The floating cable of a pool robot enters at the top of its front cover, and owners haul the robot out by it. This part ties the cable's gland to the frame underneath.

Requirements, from the gland's axis and the cover's level seat (z = 0, up), in mm:
- Gland thread M20 x 1.5, 12 long, under a 24 hexagon that bears on top of the part.
- Lock nut 26 across flats and 6 high, below. It must not turn while the gland is tightened; the cover has a 30.6 hole for it.
- Frame posts for two 3.5 screws stand at 21 on either side, 2.8 below the seat.
- The recess in the cover is 54.6 x 34.6 with round ends.
- Pull of 230 N along the cable, upward.
- Sun and pool water; the part is in plain view.
- 20,000 pieces yearly.

A pull of 230 N has to go from the nut to two screws without loading the cover. An oblong plate, 54 x 34 mm and 5 mm high at the gland, spans between them. It is moulded in ASA, since it sits in the sun.

The nut lies 1 mm deep in a hexagon of 26.3 mm, so it can't turn and needs no spanner. The bore is 20.3 mm. The screws pass through 3.9 mm holes and seat at 3.4 mm in 7.2 mm counterbores, which sink part of their heads.

The strips beside the bore are the weak section: together about 13 mm wide and at least 4 mm thick. With 115 N at each screw on a lever of about 13 mm, they would see some 40 N/mm² if the nut lent no stiffness. That is near ASA's strength. The clamped nut and gland stiffen the plate, but a pull test has to confirm it.

The upper edge is bevelled at 30°.

The model, in build123d:

```python
"""Cable flange. Its screws' heads lie partly sunk, and the screws go through the cover into the frame; a hexagon holds the gland's nut."""

import math
from build123d import *

SIDES = (-1, 1)  # left, right
CABLE_AT, PAD_Z, FLANGE_SIZE, FLANGE_PITCH, FLANGE_TOP = (-101, 95), 273, (54, 34), 42, 278
FLANGE_T = 4.4
FLANGE_SEAT = 3.4
NUT_SIZE = (26, 6)
NUT_SUNK = 1
PLAY = 0.3
SCREW = {2.9: (2.3, 3.2, 6.2), 3.5: (2.7, 3.9, 7.4), 4.2: (3.3, 4.6, 8.6), 4.8: (3.8, 5.2, 9.8)}
CUT = Mode.SUBTRACT


def slope(degrees):
    return math.tan(math.radians(degrees))


def polar(r, degrees, about=(0, 0)):
    return about[0] + r * math.cos(math.radians(degrees)), about[1] + r * math.sin(math.radians(degrees))


class Peg(BasePartObject):
    """A round boss or hole along z, from z0, where it is d across, to z1, toward which it widens by draft."""

    def __init__(self, d, z0, z1, draft=0, mode=Mode.ADD):
        super().__init__(peg(d, z0, z1, draft), mode=mode)


class Rib(BasePartObject):
    """A rib, block or pocket along z, from z0, where it is a by b with corners r, to z1, toward which it widens by draft."""

    def __init__(self, a, b, z0, z1, draft=0, r=0, mode=Mode.ADD):
        super().__init__(block(a, b, z0, z1, draft, r), mode=mode)


def outline(points, grow=0):
    """A face through corners (u, v) or (u, v, radius), grown all round."""
    face = Face(Wire.make_polygon([p[:2] for p in points]))
    face = face if face.normal_at().Z > 0 else Face(Wire.make_polygon([p[:2] for p in points[::-1]]))
    for u, v, *r in points:
        if r and r[0]:
            face = face.fillet_2d(r[0], [face.vertices().sort_by_distance((u, v, 0))[0]])
    return Face(face.outer_wire().offset_2d(grow, kind=Kind.INTERSECTION)) if grow else face


def oblong(a, b, r=0):
    return outline([(i * a / 2, j * b / 2, r) for i, j in ((1, 1), (-1, 1), (-1, -1), (1, -1))])


def drawn(face, z0, z1, draft=0):
    """The face at z0, drawn to z1, toward which it widens by draft."""
    face, high = face if face.normal_at().Z > 0 else -face, abs(z1 - z0)
    if not draft:
        return Pos(0, 0, min(z0, z1)) * Solid.extrude(face, (0, 0, high))
    if draft > 0:
        return drawn(Face(face.outer_wire().offset_2d(high * slope(draft), kind=Kind.INTERSECTION)), z1, z0, -draft)
    solid = Solid.extrude_taper(face, (0, 0, high), -draft)
    return Pos(0, 0, z0) * (solid if z1 > z0 else solid.mirror(Plane.XY))


def peg(d, z0, z1, draft=0):
    base, high = Plane((0, 0, z0), z_dir=(0, 0, z1 - z0)), abs(z1 - z0)
    return Solid.make_cone(d / 2, d / 2 + high * slope(draft), high, base) if draft else Solid.make_cylinder(d / 2, high, base)


def block(a, b, z0, z1, draft=0, r=0):
    return drawn(oblong(a, b, r), z0, z1, draft)


def flange_screws():
    return [(CABLE_AT[0] + way * FLANGE_PITCH / 2, CABLE_AT[1]) for way in SIDES]


def hexagon(across_flats):
    return outline([polar(across_flats / math.sqrt(3), 60 * k) for k in range(6)])


a, b = FLANGE_SIZE
high = FLANGE_TOP - PAD_Z
with BuildPart() as flange:
    Rib(a, b, 0, FLANGE_T - 1.4, -2, b / 2 - 0.5)
    Rib(a - 0.2, b - 0.2, FLANGE_T - 1.4, FLANGE_T, -30, b / 2 - 0.6)
    Peg(b - 3, FLANGE_T, high, -45)
    add(drawn(hexagon(NUT_SIZE[0] + PLAY), 0, NUT_SUNK), mode=CUT)
    Peg(20.3, NUT_SUNK, high, 1, mode=CUT)  # for an M20 gland
    with Locations(*((x - CABLE_AT[0], 0) for x, _ in flange_screws())):
        Peg(SCREW[3.5][1], 0, high, mode=CUT)
        Peg(7.2, FLANGE_SEAT, high, 5, mode=CUT)

result = flange.part
```
